The upper housing of a small steering servo hangs it in a car by four M3 screws in 4.8 mm cushions on 49.4 × 10 mm, under ears up to 55 mm long at z 16.5 (z from the base, x from the body's middle), and must stay below z 27, where the steering horn starts. It meets a 40.5 × 21 mm middle case at z 12.2, whose 0.8 mm lip enters it and whose 1.59 mm pegs at (4, ±8.1) end at z 14.9; it clears gears up to z 21.9 and holds a 13 × 3.5 mm bearing (outer ring's bore 11) from z 22.1 at x 10.7, two bushes, 4.54 and 3.54 mm across, at x −0.05 and −9.05 up to z 24.85, a 0.6 mm cord ring on the 6 mm shaft, a 0.2 mm label, and 2 mm screws from below at (±17.7, ±7.9). The bearing pushes sideways with up to 285 N, in splashes and 40 °C air; 12,000 are needed yearly.

Ears, seats and screw bosses in one piece, 12,000 times a year, call for injection moulding. PBT-GF30 is stiff and takes up little water, so the shaft centres hold.

Walls are 1.1 mm and the roof 1.3, with 0.5° of draft. The bearing seat is 12.98 mm for a light press, and its shoulder touches only the outer ring. Ribs 0.9 mm thick tie the bearing housing and bush bosses to each other and to the walls against the 285 N.

The shaft ring's gland ends at z 26.3, above the 26.2 mm top face. A round land 0.6 mm high therefore roofs it with 0.5 mm of resin.

Peg bosses are slit so that a web of steel supports each slender core pin. Screws pass a clear lead, then form their thread in 1.7 mm pilots. The ear slots are open at the ends. The top steps down 1.5 mm along a chevron, and ticks mark the output's angle.

CAD program (CadQuery, mm):

```python
"""Top case."""

import math
import cadquery as cq

BODY_L, BODY_W, BODY_H = 40.5, 21.0, 26.2
CORNER_R, EDGE_R, DRAFT = 1.3, 0.3, 0.5
HIGH_SEAM = 12.2
TAB_L, TAB_W, TAB_R = 54.8, 19.3, 0.8
TAB_Z, TAB_T = 16.5, 2.7
SLOT_X, SLOT_Y, SLOT_D, SLOT_MOUTH, SLOT_EDGE = 49.4, 10.0, 4.8, 3.5, 0.3  # standard servo mount: M3 screws in rubber cushions
TAB_RIB_W, TAB_RIBS = 2.0, ((-1, 4.75, 0.8), (1, 3.0, 0.4))  # (end, length, height)
CHEVRON_X, CHEVRON_ANGLE, CHEVRON_STEP, CHEVRON_R = -17.4, 29, 1.5, 1.2
LABEL_TIP, LABEL_END, LABEL_NEAR, LABEL_FAR, LABEL_R, LABEL_T = -14.8, 0.5, -9.5, 5.6, 1.0, 0.2
LAND_D = 13.6
LAND_H = 0.6
TICKS, TICK_PITCH, TICK_R, TICK_L, NEUTRAL_TICK_L, TICK_W, TICK_DEPTH = 13, 15, 7.6, 1.4, 2.3, 0.3, 0.1
OUTPUT_X = 10.7
MIDDLE_X = OUTPUT_X - 10.75
END_X = MIDDLE_X - 9.0
WALL = 1.1
ROOF = 1.3
RIB = 0.9
HOUSING = 1.0
PLAY = 0.1
LEAD_IN = 0.3
ROOT_R = 0.3
GAP = 0.2
LIP_H = 0.8
DECK_TOP = HIGH_SEAM + LIP_H
SCREW_X = 17.7
SCREW_Y = 7.9
SCREW_BOSS_R = 2.0
SCREW_CLEAR = 2.2
SCREW_PILOT = 1.7
PILOT_Z = 15.5
SCREWS = [(i * SCREW_X, j * SCREW_Y) for i in (1, -1) for j in (1, -1)]
SHAFT_HOLE = 6.3
SHAFT_GLAND_D = 7.0
SHAFT_GLAND_H = 0.7
PEGS, PEG_D, PEG_H, PEG_BOSS_R = [(4.0, 8.1), (4.0, -8.1)], 1.6, 1.9, 1.7  # two pegs of the deck put the top case's seats over the deck's
END_PLAY = 0.05
FACE_1, FACE_2, FACE_3, FACE_4 = 0.9, 1.4, 2.2, 3.6
GEAR_1_Z = DECK_TOP + GAP
GEAR_2_Z = GEAR_1_Z + FACE_1 + GAP
OUTPUT_Z = GEAR_2_Z + FACE_2 + GAP
WHEEL_3_Z = OUTPUT_Z + FACE_4 + GAP
GEAR_TOP = WHEEL_3_Z + FACE_3
MIDDLE_SEAT = 4.5
END_SEAT = 3.5
BUSH_L = 2.9
BUSH_Z = GEAR_TOP + END_PLAY
HIGH_BEARING = (13.0, 3.5, 8.0, 11.0)
BEARING_PRESS = 0.02
HIGH_BEARING_Z = GEAR_TOP + GAP
SHOULDER_Z = HIGH_BEARING_Z + HIGH_BEARING[1]


def lean(height):
    """What a drafted wall moves over that height."""
    return height * math.tan(math.radians(DRAFT))


def drafted_block(length, width, radius, z, height):
    """A rounded rectangle extruded up, or down if height is negative, narrowing as it goes."""
    return (
        cq.Workplane("XY", origin=(0, 0, z))
        .sketch().rect(length, width).vertices().fillet(radius).finalize()
        .extrude(height, taper=DRAFT)
    )


def turned(points):
    """A turned profile through (radius, z)."""
    return cq.Workplane("XZ").polyline(points).close().revolve(360, (0, 0, 0), (0, 1, 0))


def room_outline(z, inset=0):
    """The room between the walls and the four screw bosses."""
    boss = SCREW_BOSS_R + inset
    x, y = BODY_L / 2 - WALL - inset, BODY_W / 2 - WALL - inset
    u, v = SCREW_X - boss, SCREW_Y - boss
    points = [(x, -v), (x, v), (u, v), (u, y), (-u, y), (-u, v), (-x, v), (-x, -v), (-u, -v), (-u, -y), (u, -y), (u, -v)]
    outline = cq.Wire.makePolygon([(px, py, z) for px, py in points], close=True)
    walls = [p for p in outline.Vertices() if abs(p.X) > x - 0.01 or abs(p.Y) > y - 0.01]
    outline = outline.fillet2D(0.5 - inset, walls)
    bosses = [p for p in outline.Vertices() if abs(p.X) < u + 0.01 and abs(p.Y) < v + 0.01]
    return outline.fillet2D(boss, bosses)


def chevron_outline(z, out=0):
    """All that lies on the output's side of the chevron, grown by out."""
    tip = CHEVRON_X - out / math.cos(math.radians(CHEVRON_ANGLE))
    arm = tip + BODY_W * math.tan(math.radians(CHEVRON_ANGLE))
    points = [(tip, 0), (arm, -BODY_W), (BODY_L, -BODY_W), (BODY_L, BODY_W), (arm, BODY_W)]
    outline = cq.Wire.makePolygon([(x, y, z) for x, y in points], close=True)
    return outline.fillet2D(CHEVRON_R, [p for p in outline.Vertices() if p.X < tip + 0.01])


def chevron_step(bottom, top, out=0):
    """All from bottom to top, less the step down outside the chevron."""
    step = top - CHEVRON_STEP
    high = cq.Solid.makeLoft([chevron_outline(step, out + CHEVRON_STEP), chevron_outline(top, out)], True)
    low = cq.Workplane("XY", origin=(0, 0, bottom)).rect(BODY_L + 2 * WALL, BODY_W + 2 * WALL).extrude(step - bottom)
    return low.union(cq.Workplane(obj=high))


def label_corners(out=0):
    slope, tip = math.tan(math.radians(CHEVRON_ANGLE)), LABEL_TIP - out / math.cos(math.radians(CHEVRON_ANGLE))
    near, far, end = LABEL_NEAR - out, LABEL_FAR + out, LABEL_END + out
    return [(tip, 0), (tip - near * slope, near), (end, near), (end, far), (tip + far * slope, far)]


low_top, ceiling = BODY_H - CHEVRON_STEP, BODY_H - ROOF
seat, bushes = (HIGH_BEARING[0] - BEARING_PRESS) / 2, ((MIDDLE_X, MIDDLE_SEAT), (END_X, END_SEAT))

upper = drafted_block(BODY_L, BODY_W, CORNER_R, TAB_Z, BODY_H - TAB_Z).intersect(chevron_step(TAB_Z, BODY_H))
upper = (
    upper.edges()
    .filter(
        lambda e: e.BoundingBox().zmin > low_top - 0.01
        and (abs(e.Center().y) > BODY_W / 2 - CORNER_R / 2 or abs(e.Center().x) > BODY_L / 2 - CORNER_R / 2)
    )
    .fillet(EDGE_R)
)

room = cq.Workplane(
    obj=cq.Solid.makeLoft([room_outline(HIGH_SEAM), room_outline(ceiling, lean(ceiling - HIGH_SEAM))], True)
)
room = room.faces(">Z").edges().fillet(ROOT_R).intersect(chevron_step(HIGH_SEAM, ceiling, -ROOF / 2))

case = upper.union(drafted_block(BODY_L, BODY_W, CORNER_R, TAB_Z, HIGH_SEAM - TAB_Z))

# Mounting tabs with four open slots
tab_top = TAB_Z + TAB_T
tabs = drafted_block(TAB_L, TAB_W, TAB_R, TAB_Z, TAB_T)
mouths = (
    cq.Workplane("XY", origin=(0, 0, tab_top))
    .rarray(SLOT_X + SLOT_D, SLOT_Y, 2, 2)
    .rect(SLOT_D, SLOT_MOUTH + 2 * lean(TAB_T))
    .extrude(-TAB_T, taper=DRAFT)
)
tabs = tabs.cut(mouths)
slot = turned([(0, TAB_Z), (SLOT_D / 2, TAB_Z), (SLOT_D / 2 + lean(TAB_T), tab_top), (0, tab_top)])
slot_edge = turned([(0, tab_top - 2 * SLOT_EDGE), (SLOT_D / 2 - SLOT_EDGE, tab_top - 2 * SLOT_EDGE), (SLOT_D / 2 + SLOT_EDGE, tab_top), (0, tab_top)])
for i in (1, -1):
    for j in (1, -1):
        place = (i * SLOT_X / 2, j * SLOT_Y / 2, 0)
        tabs = tabs.cut(slot.translate(place)).cut(slot_edge.translate(place))
case = case.union(tabs)
for end, length, height in TAB_RIBS:
    rib = (
        cq.Workplane("XY", origin=(end * BODY_L / 2, 0, tab_top))
        .slot2D(2 * length, TAB_RIB_W)
        .workplane(offset=height)
        .slot2D(2 * (length - lean(height)), TAB_RIB_W - 2 * lean(height))
        .loft(ruled=True)
    )
    case = case.union(rib)

# Round land, ticks and label recess
land = turned([(0, BODY_H), (LAND_D / 2, BODY_H), (LAND_D / 2 - PLAY, BODY_H + LAND_H), (0, BODY_H + LAND_H)])
case = case.union(land.translate((OUTPUT_X, 0, 0)))
ticks = (
    cq.Workplane("XY", origin=(OUTPUT_X, 0, BODY_H))
    .polarArray(TICK_R + TICK_L / 2, 180 - TICK_PITCH * (TICKS - 1) / 2, TICK_PITCH * (TICKS - 1), TICKS)
    .rect(TICK_L, TICK_W)
    .extrude(-TICK_DEPTH)
)
neutral_tick = (
    cq.Workplane("XY", origin=(OUTPUT_X - TICK_R - NEUTRAL_TICK_L / 2, 0, BODY_H))
    .rect(NEUTRAL_TICK_L, TICK_W)
    .extrude(-TICK_DEPTH)
)
label = (
    cq.Workplane("XY", origin=(0, 0, BODY_H))
    .polyline(label_corners(PLAY)).close()
    .extrude(-LABEL_T)
    .edges("|Z").fillet(LABEL_R + PLAY)
)
case = case.cut(ticks).cut(neutral_tick).cut(label)
case = case.cut(room)

# Bearing housing and bush bosses, tied to the walls by ribs
for x, radius in ((OUTPUT_X, seat + HOUSING), *((x, across / 2 + ROOF) for x, across in bushes)):
    boss = turned([(0, HIGH_BEARING_Z), (radius, HIGH_BEARING_Z), (radius + lean(ceiling - HIGH_BEARING_Z), ceiling), (0, ceiling)])
    case = case.union(boss.translate((x, 0, 0)))
spine_end, spine_h = (BODY_L - WALL) / 2, ceiling - HIGH_BEARING_Z - LEAD_IN
spine = (
    cq.Workplane("XY", origin=((END_X + spine_end) / 2, 0, ceiling))
    .rect(spine_end - END_X, RIB)
    .extrude(-spine_h, taper=DRAFT)
)
cross_ribs = (
    cq.Workplane("XY", origin=(0, 0, ceiling))
    .pushPoints([(MIDDLE_X, 0), (OUTPUT_X, 0)])
    .rect(RIB, BODY_W - WALL)
    .extrude(-spine_h, taper=DRAFT)
)
case = case.union(spine).union(cross_ribs)

# Bearing seat, whose shoulder meets the outer ring only, gland and bush seats
relief, gland = SHOULDER_Z + PLAY, SHOULDER_Z + SHAFT_GLAND_H
bore = [(0, HIGH_BEARING_Z), (seat + LEAD_IN / 2, HIGH_BEARING_Z), (seat, HIGH_BEARING_Z + 2 * LEAD_IN), (seat, SHOULDER_Z), (HIGH_BEARING[3] / 2, SHOULDER_Z),
        (HIGH_BEARING[3] / 2 - PLAY, relief), (SHAFT_GLAND_D / 2, relief), (SHAFT_GLAND_D / 2, gland), (SHAFT_HOLE / 2, gland), (SHAFT_HOLE / 2, BODY_H + LAND_H), (0, BODY_H + LAND_H)]
case = case.cut(turned(bore).translate((OUTPUT_X, 0, 0)))
for x, across in bushes:
    bush = [(0, HIGH_BEARING_Z), ((across + LEAD_IN) / 2, HIGH_BEARING_Z), (across / 2, HIGH_BEARING_Z + LEAD_IN),
            (across / 2, BUSH_Z + BUSH_L), (0, BUSH_Z + BUSH_L)]
    case = case.cut(turned(bush).translate((x, 0, 0)))

# Bosses on the side walls for the deck's two pegs, slit so that a web ties each core pin to the core
mouth, snug = DECK_TOP + PLAY, DECK_TOP + PEG_H + GAP
tip_r = PEG_BOSS_R - lean(ceiling - mouth)
for x, y in PEGS:
    side = math.copysign(1, y)
    root = side * (BODY_W - WALL) / 2 - y
    boss = (
        cq.Workplane("XY", origin=(x, y, mouth))
        .moveTo(-tip_r, root).lineTo(-tip_r, 0)
        .threePointArc((0, -side * tip_r), (tip_r, 0))
        .lineTo(tip_r, root).close()
        .workplane(offset=ceiling - mouth)
        .moveTo(-PEG_BOSS_R, root).lineTo(-PEG_BOSS_R, 0)
        .threePointArc((0, -side * PEG_BOSS_R), (PEG_BOSS_R, 0))
        .lineTo(PEG_BOSS_R, root).close()
        .loft(ruled=True)
    )
    case = case.union(boss)
hole = [(0, mouth), (PEG_D / 2 + PLAY, mouth), (PEG_D / 2, mouth + LEAD_IN), (PEG_D / 2, snug), (PEG_D / 2 - lean(ceiling - snug), ceiling), (0, ceiling)]
for x, y in PEGS:
    case = case.cut(turned(hole).translate((x, y, 0)))
slits = (
    cq.Workplane("XY", origin=(0, 0, mouth))
    .pushPoints([(x, y - math.copysign(PEG_BOSS_R, y)) for x, y in PEGS])
    .rect(RIB, 2 * PEG_BOSS_R)
    .extrude(ceiling - mouth, taper=DRAFT)
)
case = case.cut(slits)

# Screw holes: a clear lead, then the pilot in which the screw forms its thread
for x, y in SCREWS:
    cored = ceiling if x > 0 else ceiling - CHEVRON_STEP
    hole = [(0, HIGH_SEAM), (SCREW_CLEAR / 2, HIGH_SEAM), (SCREW_CLEAR / 2 - lean(PILOT_Z - HIGH_SEAM), PILOT_Z - 2 * LEAD_IN), (SCREW_PILOT / 2 + lean(2), PILOT_Z),
            (SCREW_PILOT / 2 - lean(cored - PILOT_Z - 2), cored), (0, cored)]
    case = case.cut(turned(hole).translate((x, y, 0)))

result = case
```
